- Covers the left front corner of a lift column, over one of its rails.
- Datum: column's middle plane (x to the left), its lower edge (z), front faces of its foot and head blocks (y to the rear).
- M3 threads in those faces: x = 33, z = 5 and 355.5 mm.
- Spine plate: edge at x = 76, y = 45.5 to 54.5 mm, with M3 threads in mid-edge at z = 28, 245 and 354 mm.
- Lift ribs reach out forward at x = 16.5 to 26 mm and travel between z = 11 and 311 mm. They carry a plate that passes 3.5 mm ahead of the datum faces.
- A middle strip ends at x = 15 mm. A cap begins at z = 361 mm.
- The cover goes on from the left, with ribs and plate already fitted.
- 150 a year; wiped with 70% ethanol.

The ribs and their plate are in place before this cover, so it cannot go on from the front. It is an angle that slides in from the left, behind the plate. Its face ends at x = 27.5 mm, which leaves the ribs 1.5 mm. Only at the bottom does a tongue 10 mm high run on to the middle strip; it passes under the ribs and closes the slot's lower end.

Sheet of 1.5 mm leaves 2 mm to the moving plate. The fold stiffens the 361 mm high face along its outer edge, and the 56 mm deep flank reaches the spine's back. Three screws hold the flank and two the face, at its ends, because the lift travels behind everything between.

5052-H32 bends at a radius of one thickness without cracking. One laser-cut blank and one fold need no tooling at 150 a year. The white powder coat stands ethanol.

The model, in build123d:

```python
"""Left column cover.

The brief's datum lies at x = 0, y = 51.5, z = 252 here, and its x, to the left, is minus x here."""

from collections import namedtuple
from build123d import *

UP = (0, 0, 1)
RIGHT = (1, 0, 0)
FRONT = (0, -1, 0)
BACK = (0, 1, 0)
BOTH, CUT = (-1, 1), Mode.SUBTRACT
CLEARANCE = {3: 3.4, 4: 4.5, 5: 5.5, 6: 6.6}
CAP_HEAD = {3: 5.5, 4: 7, 5: 8.5, 6: 10}
SHEET = 1.5  # covers; bent at a radius of one thickness
COLUMN_HALF = 77.5
COLUMN_Y = 50
COLUMN_Z = (252, 638)
CAP_Z = 613
STRIP_HALF = 15
Z_SLOT = 27.5
SPINE_Y = (97, 106)
Z_PLATE_Z = (300, 383)
Z_TRAVEL = (-38, 195)
Z_ENDS = (Z_PLATE_Z[0] + Z_TRAVEL[0], Z_PLATE_Z[1] + Z_TRAVEL[1])
Screws = namedtuple("Screws", "kind d length places")


def on(point, way=UP, along=None):
    """A place at the point, with its z axis toward way and its x axis toward along."""
    return Location(Plane(point, x_dir=along or (BACK if way[0] else RIGHT), z_dir=way))


def screws(kind, d, length, way, points):
    """A set of screws or dowels: where their heads seat, and the side that they go in from."""
    return Screws(kind, d, length, [on(p, way) for p in points])


FACE_SCREWS = [screws("Button screw", 3, 6, FRONT, [(s * 33, COLUMN_Y, z) for z in (257, 607.5 if s else 616.5)]) for s in (-1, 0, 1)]
FLANK_SCREWS = [screws("Button screw", 3, 6, (s, 0, 0), [(s * COLUMN_HALF, sum(SPINE_Y) / 2, z) for z in (280, 497, 606)]) for s in BOTH]


def block(xs, ys, zs, mode=Mode.ADD, r=0, axis=Axis.Z):
    """A box between limits (one number: that far to both sides), its edges along the axis rounded to r."""
    limits = [sorted(v) if isinstance(v, (tuple, list)) else (-v, v) for v in (xs, ys, zs)]
    box = Solid.make_box(*[b - a for a, b in limits], Plane([a for a, _ in limits], RIGHT, UP))
    add(box.fillet(r, box.edges().filter_by(axis)) if r else box, mode=mode)


def rod(d, zs, places=(Pos(),), mode=Mode.ADD):
    """A cylinder between two heights at each place."""
    with Locations(*places), Locations((0, 0, sum(zs) / 2)):
        Cylinder(d / 2, abs(zs[1] - zs[0]), mode=mode)


def bore(d, zs, places=(Pos(),)):
    rod(d, zs, places, CUT)


def clear_for(*groups, sunk=0):
    """Clearance holes with their countersinks or counterbores, for heads that seat so deep."""
    for g in groups:
        bore(CLEARANCE[g.d], (-g.length, 0), g.places)
        if g.kind == "Sunk screw":
            with Locations(*g.places), Locations((0, 0, sunk)):
                Cone(0, 1.12 * g.d + sunk, 1.12 * g.d + sunk, align=(Align.CENTER, Align.CENTER, Align.MAX), mode=CUT)
        elif sunk:
            bore(CAP_HEAD[g.d] + 0.5, (0, sunk), g.places)


def folded(xs, ys, zs, base, flanges, t=SHEET):
    """A sheet on the base side of a box, with flanges folded onto other sides: {side: length}."""
    limits, k = [sorted(v) if isinstance(v, (tuple, list)) else [-v, v] for v in (xs, ys, zs)], [abs(c) for c in base].index(1)

    def inset(sides, by):
        return [[lo + by * any(s[i] < 0 for s in sides), hi - by * any(s[i] > 0 for s in sides)] for i, (lo, hi) in enumerate(limits)]

    def slab(box, side, start, end):
        i = [abs(c) for c in side].index(1)
        return [sorted(limits[i][side[i] > 0] - side[i] * v for v in (start, end)) if j == i else box[j] for j in range(3)]

    block(*slab(inset(flanges, 2 * t), base, 0, t))
    for side, length in flanges.items():
        block(*slab(slab(inset(flanges, t + 0.2), side, 0, t), base, 2 * t, length or limits[k][1] - limits[k][0]))
        bend, along = slab(slab(inset(flanges, 2 * t), side, 2 * t, 2 * t), base, 2 * t, 2 * t), Vector(base).cross(Vector(side))
        start, width = Vector(*[v[c < 0] for v, c in zip(bend, along)]), max(b - a for a, b in bend)
        outer, inner = [Solid.make_cylinder(r, width, Plane(start, base, along), 90) for r in (2 * t, t)]
        add(outer - inner)


s = -1

with BuildPart() as cover:
    folded((s * (STRIP_HALF + 0.3), s * COLUMN_HALF), (COLUMN_Y, SPINE_Y[1]), (COLUMN_Z[0], CAP_Z - 0.3), FRONT, {(s, 0, 0): 0})
    block(Z_SLOT, (COLUMN_Y, COLUMN_Y + SHEET), (Z_ENDS[0], CAP_Z), CUT)
    clear_for(FACE_SCREWS[1 + s], FLANK_SCREWS[s > 0])

result = cover.part
```
